Under the nose of a pluggable optical module, a wire handle and a latch lie in open grooves, and this piece must keep them there and stop the module at the cage mouth. Taking x from the front face, y from the middle and z from the underside, in mm, the stop is at x 8.9. The housing has a pad 12 x 4 and 0.8 high from x 4 to 8, split by a slot 4.6 wide, with blind holes for M1.4 countersunk screws at x 5.3, y ±4.7. The 0.8 wire turns at x 2.5, z 0, and its legs swing outside y ±5.4; the latch's 1.2 pins turn at x 6.6, z -0.4, reach y ±3.3 and press down with about 16 N each, while its paddle, 4.4 wide, moves down from x 0.9 back to the pivot. Behind the pivot the latch is as wide, and its underside climbs to z 0 at x 8.3. The wire's ends, bent forward from y ±2.1 toward the middle, push the paddle down; they slide outward a little as the legs spring over nibs on the housing. The nose is 13.7 wide. Each of the 500,000 modules made in a year has one.

Pockets, grooves and a stop face on one small plate suit a zinc die casting, tumbled and plated. It is parted on its upper face, where all the grooves open, so it needs no slides.

The plate is 13.4 wide, 8.9 long and 1.5 thick. A pocket 0.8 deep fits over the housing's pad with 0.1 of play, so the pad backs up the screws against the push of the cage mouth. Grooves under the pins are 1.0 deep and set the pivot height. They leave 0.5 of metal. The thinnest place is the rim of each screw hole, where the pocket leaves 0.7 and the countersink takes 0.4 of it, so that 0.3 remains.

A slot 4.6 wide, open to the front, lets the paddle pass down through the plate. Notches at the front corners clear the handle's legs, whose contact with the plate also ends the swing. The screw heads lie flush in 90° countersinks.

CAD program (FreeCAD, mm):

```python
"""Nose plate."""

import math

import FreeCAD as App
import Part
from FreeCAD import Vector

LENGTH = 56.4
STOP_X = LENGTH - 47.5  # meets the mouth of the cage
DRAFT = 1
PLAY = 0.1  # on each side of pivots and seats
NOSE_L = 9.8
PLATE_T, PLATE_W = 1.5, 13.4
WIRE = 0.8
BAIL_X = 2.5
LEVER_Y = (2.1, 0.55)
LEVER_ROOM = LEVER_Y[0] + 0.5  # lets the ends slide out as the legs pass the nibs
BAIL_NOTCH_X = 2.9
BAIL_NOTCH_Y = 5.4
PIVOT_X, PIVOT_Z, PIN_D, PIN_Y = 6.6, -0.4, 1.2, 3.3
SLOT_W = 4.6
SCREW_D = 1.4
SCREW_CLEAR = 1.6
SCREW_HEAD_H = 0.5
PAD_X, PAD_W, PAD_H = (4, 8), 12, 0.8
NOSE_SCREW_AT = [(5.3, 4.7), (5.3, -4.7)]


def rounded_outline(corners):
    """A closed wire through square corners, each given as (x, y, radius)."""
    points = [Vector(x, y, 0) for x, y, _ in corners]
    bends = []
    for i, point in enumerate(points):
        radius = corners[i][2]
        back = (points[i - 1] - point).normalize() * radius
        ahead = (points[(i + 1) % len(points)] - point).normalize() * radius
        middle = point + (back + ahead) * (1 - math.sqrt(0.5))
        bends.append((point + back, middle, point + ahead))
    edges = []
    for i, (start, middle, end) in enumerate(bends):
        edges.append(Part.LineSegment(bends[i - 1][2], start).toShape())
        if corners[i][2] > 0:
            edges.append(Part.Arc(start, middle, end).toShape())
    return Part.Wire(edges)


def drafted(top, depth):
    """A solid from the outline down to the depth, narrowing by the draft."""
    inset = depth * math.tan(math.radians(DRAFT))
    bottom = top.makeOffset2D(-inset, join=2).Wires[0].translated(Vector(0, 0, -depth))
    return Part.makeLoft([top, bottom], True, True)


def rectangle(x0, x1, width, radius=0):
    """A rectangular outline centred on the x axis."""
    return rounded_outline([
        (x0, -width / 2, radius),
        (x1, -width / 2, radius),
        (x1, width / 2, radius),
        (x0, width / 2, radius),
    ])


def plate_blank():
    """The nose plate's outline, slotted for the paddle and notched for the bail's legs."""
    half = [
        (PIVOT_X + 0.8, SLOT_W / 2),
        (0, SLOT_W / 2),
        (0, BAIL_NOTCH_Y),
        (BAIL_NOTCH_X, BAIL_NOTCH_Y),
        (BAIL_NOTCH_X, PLATE_W / 2),
        (STOP_X, PLATE_W / 2),
    ]
    points = half + [(x, -y) for x, y in reversed(half)]
    corners = [(x, y, 0.4 if abs(x - BAIL_NOTCH_X) > 1e-6 else 0) for x, y in points]
    return drafted(rounded_outline(corners), PLATE_T)


pad_seat = drafted(rectangle(PAD_X[0] - PLAY, PAD_X[1] + PLAY, PAD_W + 2 * PLAY, 0.5), PAD_H)
paddle_room = drafted(rectangle(PIVOT_X, NOSE_L, SLOT_W), PAD_H)
plate = plate_blank().cut(pad_seat).cut(paddle_room)

for x, z, wide, reach in [(BAIL_X, -PLAY, WIRE + 2 * PLAY, PLATE_W / 2), (BAIL_X, 0, 2 * WIRE + PLAY, LEVER_ROOM),
                          (PIVOT_X, 0, PIN_D - 2 * PIVOT_Z, PIN_Y + PLAY)]:  # journals, bent ends, rocker pins
    r = wide / 2
    left, right = Vector(x - r, -reach, z), Vector(x + r, -reach, z)
    bed = Part.Arc(left, Vector(x, -reach, z - r), right).toShape()
    sides = Part.makePolygon([right, Vector(x + r, -reach, 1), Vector(x - r, -reach, 1), left])
    groove = Part.Face(Part.Wire([bed] + sides.Edges)).extrude(Vector(0, 2 * reach, 0))
    plate = plate.cut(groove)

head_r = SCREW_D / 2 + SCREW_HEAD_H
for x, y in NOSE_SCREW_AT:
    underside = Vector(x, y, -PLATE_T)
    plate = plate.cut(Part.makeCylinder(SCREW_CLEAR / 2, PLATE_T, underside))
    plate = plate.cut(Part.makeCone(head_r, 0, head_r, underside))

result = plate.removeSplitter()
Part.show(result)
```
